Background: a box-shaped riser on a slide carries a beam. Two cross walls keep its side plates from leaning over when a drive above pushes sideways. This part is one cross wall.

Requirements:
- Fits between side plates 256 mm apart, and between foot and top plates 195 mm apart.
- The sideways force is up to 7.4 kN, shared by the two walls.
- A fitter must reach through it by hand and pass out a grease cartridge, 80 mm across and 107 mm long.
- Dry hall.
- 48 a year.

A plain plate would be the stiffest wall, but the cartridge has to come out. I cut a window of 150 x 110 mm with 20 mm corners in the middle; it passes the cartridge upright or lying down.

The plate then acts as a small portal, with a 53 mm leg on each side. Each wall takes 3.7 kN, each leg half of that. Over the 110 mm height a leg bends with 1.85 kN x 55 mm = 102 N m, which gives 18 MPa at 12 mm thickness. The 12 mm S355 plate is laser-cut to 256 x 195 mm and welded in. No face needs machining.

CAD program (build123d, mm):

```python
"""Riser web."""

from build123d import *

BEAM_TUBE = (120, 200, 8, 16)
GUIDE = {
    45: dict(rail=(45, 38), pitch=105, screw=12, head=(20, 17), block=(187, 120, 60), body=140, waist=86, gap=8, flange=22, holes=(80, 100), thread=12, pad=(70, 20), bar=25),
    35: dict(rail=(34, 29), pitch=80, screw=8, head=(14, 12), block=(112, 100, 48), body=84, waist=70, gap=7.5, flange=18, holes=(62, 82), thread=10, pad=(60, 16), bar=20),
}
SHOULDER = 5
BASE_Z = 80
PLATE_T, FLANGE_T = 40, 20
LOWER_SEAT = BASE_Z + BEAM_TUBE[1] + GUIDE[45]["pad"][1]
LOWER_TOP = LOWER_SEAT + GUIDE[45]["block"][2] - SHOULDER + PLATE_T
BEAM_Z = 650  # underside of the upper beam
RISER_W = 280
RISER_T = 12
RISER_H = BEAM_Z - LOWER_TOP - 3 * FLANGE_T


def holes(points, z, d, depth=None):
    with Locations(*[(x, y, z) for x, y in points]):
        Hole(d / 2, depth)


size = (RISER_W - 2 * RISER_T, RISER_H, RISER_T)
corner = 5
bores = ()
window = (150, 110)

with BuildPart() as part:
    with BuildSketch():
        RectangleRounded(size[0], size[1], corner)
        if window:
            RectangleRounded(*window, 20, mode=Mode.SUBTRACT)
    extrude(amount=size[2])
    for points, d in bores:
        holes(points, size[2], d)

result = part.part
```
